The thumb of a robot hand swings and bends where it leaves the palm. This part closes that joint against fingers and dirt, without holding the thumb back.

Datum: centre of the wrist's end face, x to the thumb, y to the back of the hand, z to the fingertips.

- Palm end: an oval mouth in a silicone pad, 29.6 mm wide and 38.6 mm high, centred at (24, −11.4, 34.1). It faces 36° from x toward the palm.
- Thumb end: a rounded aluminium body, 17.4 mm across both ways. Its axis runs along (0.594, −0.636, 0.493) through (57.3, −43.9, 58.4); the stretch from 11 to 16 mm behind that point is free for fixing, save on the thumb's back, which faces (0.535, −0.145, −0.832). There a steel link, 9.4 mm wide and bevelled 0.5 mm deep along both edges, lies nearly flush in a groove 9.7 mm wide, and slides 3.3 mm lengthwise as the thumb bends.
- Motion from this pose: −40° to 60° about a line parallel to z through (24, −15), positive from x toward the palm, and 30° of bend, right-handed about a pivot at (37.8, −19.3, 31.3) that runs along (−0.600, −0.758, −0.254).
- A motor and a link move inside.
- It goes on last, over the finished thumb. 500 a year.

A swing of 100° together with 30° of bend calls for a skin that folds instead of stretching. Silicone stays soft and bonds well to the silicone pad.

The skin has three folds, which taper from the large oval mouth to the much smaller thumb. Each fold is set at its own angle, so that they follow the turn from palm to thumb. The wall is 0.9 mm throughout, and the folds are rounded.

The root fits the mouth line to line and is bonded there. At the other end a plain cuff, 3.7 mm long, is moulded nearly 0.2 mm undersize all round. It grips the thumb while its adhesive cures. The adhesive goes on the aluminium only, and stops 1 mm short of the link's groove: on the link it would lock the thumb's bend. There the cuff just rests on the link. Over each of the link's bevels it leaves a channel about 0.9 mm wide and 0.6 mm deep, which lets in grit of up to 0.4 mm. So the part as drawn doesn't keep dirt out: the cuff must get two ribs inside that fill these channels and slide on the link without adhesive. Even then, fine dust can still pass through the 0.15 mm gaps round the link.

The inside is wider than its ends, so a rigid core could not be drawn from a hard part. Here two mould halves close round a mandrel, and the soft bellows is stripped off it. The same stretch lets it pass over the thumb in assembly.

The part in FreeCAD (millimetres):

```python
"""Bellows."""

import math
import FreeCAD as App
import Part
from FreeCAD import Vector

THUMB_AT, THUMB_ALONG, THUMB_ACROSS = (56.7, -43.7, 59.3), (0.6, -0.642, 0.498), (-0.6, -0.758, -0.254)
THUMB_ROWS = [(-16.5, 8.7, -7.6, 9.8, 1.1, 2.2, 2.5), (-11, 8.7, -7.6, 9.8, 1.1, 2.2, 2.5), (-5, 8.9, -7.4, 9.8, 0.8, 2.5, 2.5), (5, 9.1, -7, 9.4, 0.3, 3, 2.5)]
ROOT_RING = (24, -11.4, 34.1, -36, -1.5, 16.3, 20.8)
FOLDS = [((27.4, -16.3, 35.4, -36.5, 4.5, 16.3, 19.4), (32.2, -20.4, 37.3, -39.5, 9.5, 15, 18.1)),
         ((36.3, -24, 40.9, -38, 13.5, 15.5, 16), (39.4, -27.1, 42.6, -40.5, 19.5, 14.3, 15.1)),
         ((43.8, -29.9, 46.6, -43, 22.5, 12.2, 13.4), (46.2, -33.5, 48.3, -46.5, 26.5, 11.6, 12.8))]
CUFF_Z, CUFF_GRIP, ROOT_DEPTH, FOLD_DEPTH, BELLOWS_WALL, BELLOWS_FULLNESS = (-15.3, -11.6), 0.18, 1.5, 2.2, 0.9, 2.3


def spaced(points, count):
    """So many steps of one length along a chain of points."""
    run, out = [0], []
    for a, b in zip(points, points[1:]):
        run.append(run[-1] + math.dist(a, b))
    for s in [run[-1] * k / count for k in range(count + 1)]:
        i = min(sum(r <= s for r in run), len(points) - 1) - 1
        out.append(tuple(a + (b - a) * (s - run[i]) / (run[i + 1] - run[i]) for a, b in zip(points[i], points[i + 1])))
    return out


def oval(x0, x1, y0, y1, mid, full_front, full_back, count=24):
    """Points round a section, from the middle of its front. Fullness 2 is an ellipse, 6 nearly a rectangle."""
    fine = []
    for t in (math.pi * (k / 360 - 0.5) for k in range(721)):
        c, s = math.cos(t), math.sin(t)
        n, high = (full_back, y1 - mid) if s > 0 else (full_front, mid - y0)
        r = (abs(c) ** n + abs(s) ** n) ** (-1 / n)
        fine.append(((x0 + x1) / 2 + (x1 - x0) / 2 * r * c, mid + high * r * s))
    return spaced(fine, count)[:-1]


def heading(place, x=0, y=0, z=0):
    return place.Rotation.multVec(Vector(x, y, z))


thumb_z = Vector(*THUMB_ALONG)
thumb_x = thumb_z.cross(Vector(*THUMB_ACROSS)).cross(thumb_z)
THUMB = App.Placement(Vector(*THUMB_AT), App.Rotation(thumb_x, thumb_z.cross(thumb_x), thumb_z, "ZXY"))


def ring_place(ring):
    """Frame of a ring, with x along the bellows."""
    x, y, z, turn, tilt = ring[:5]
    return App.Placement(Vector(x, y, z), App.Rotation(Vector(0, 0, 1), turn) * App.Rotation(Vector(0, 1, 0), -tilt))


def bellows_ring(ring, shift, less):
    half, high, place = ring[5] - less, ring[6] - less, ring_place(ring)
    return [place.multVec(Vector(shift, -x, -y)) for x, y in oval(-half, half, -high, high, 0, BELLOWS_FULLNESS, BELLOWS_FULLNESS)]


def cuff_ring(z, more):
    _, half, y0, y1, *rest = THUMB_ROWS[0]
    points = [THUMB.multVec(Vector(x, y, z)) for x, y in oval(-half - more, half + more, y0 - more, y1 + more, *rest)]
    return points[1:] + points[:1]


def half_ring(ring, start):
    """Cubic spline through half the points of a ring, one unit of parameter apart, with set end tangents."""
    at = lambda i: ring[i % len(ring)]
    end = start + len(ring) // 2
    points = [at(i) for i in range(start, end + 1)]
    first, last = [(at(i + 1) - at(i - 1)) / 2 for i in (start, end)]
    spans = len(points) - 1
    poles = [points[0], points[0] + first / 3, *points[1:-1], points[-1] - last / 3, points[-1]]
    for _ in range(30):  # settles the inner poles so that the curve meets every point
        for k in range(2, spans + 1):
            before = 3 if k == 2 else 2
            after = 3 if k == spans else 2
            poles[k] = (points[k - 1] * 12 - poles[k - 1] * before - poles[k + 1] * after) / (12 - before - after)
    curve = Part.BSplineCurve()
    curve.buildFromPolesMultsKnots(poles, [4] + [1] * (spans - 1) + [4], [float(k) for k in range(spans + 1)], False, 3)
    return curve.toShape()


def bellows_skin(inside):
    """Outside of the bellows, or the core that hollows it: half a wall to either side of its middle surface."""
    half, deep, (start, end) = BELLOWS_WALL / 2, FOLD_DEPTH, CUFF_Z
    flank = [(0.2, deep + half), (0.5, half)]  # shift along a fold's axis, depth under its crest
    rings = [bellows_ring(ROOT_RING, shift, ROOT_DEPTH + half) for shift in (-1.6, 0.6)]
    for near, far in FOLDS:
        rings += [bellows_ring(near, shift, less) for shift, less in flank] + [bellows_ring(far, -shift, less) for shift, less in flank[::-1]]
    rings += [cuff_ring(z, half - CUFF_GRIP) for z in (start, end)]
    rings = [[Vector(*p) for p in zip(r[::3], r[1::3], r[2::3])] for r in spaced([[v for p in ring for v in (p.x, p.y, p.z)] for ring in rings], 72)]
    for _ in range(3):  # rounds the folds
        rings = [rings[0], *([(p + q * 2 + r) / 4 for p, q, r in zip(*three)] for three in zip(rings, rings[1:], rings[2:])), rings[-1]]
    skin = []
    for k, ring in enumerate(rings):
        square = (ring[6] - ring[0]).cross(ring[12] - ring[0])
        onward = [square if k in (0, len(rings) - 1) else rings[k + 1][i] - rings[k - 1][i] for i in range(len(ring))]
        skin.append([p + (ring[(i + 1) % len(ring)] - ring[i - 1]).cross(onward[i]).normalize() * (-half if inside else half) for i, p in enumerate(ring)])
    if inside:
        for _ in range(2):  # the core runs on past both ends
            skin = [[p - heading(ring_place(ROOT_RING), x=0.6) for p in skin[0]], *skin, [p + heading(THUMB, z=0.6) for p in skin[-1]]]
    wires = [Part.Wire([half_ring(ring, first) for first in (6, 18)]) for ring in skin]
    return Part.makeLoft(wires, True, False, False, 8)


result = bellows_skin(False).cut(bellows_skin(True))
Part.show(result)
```
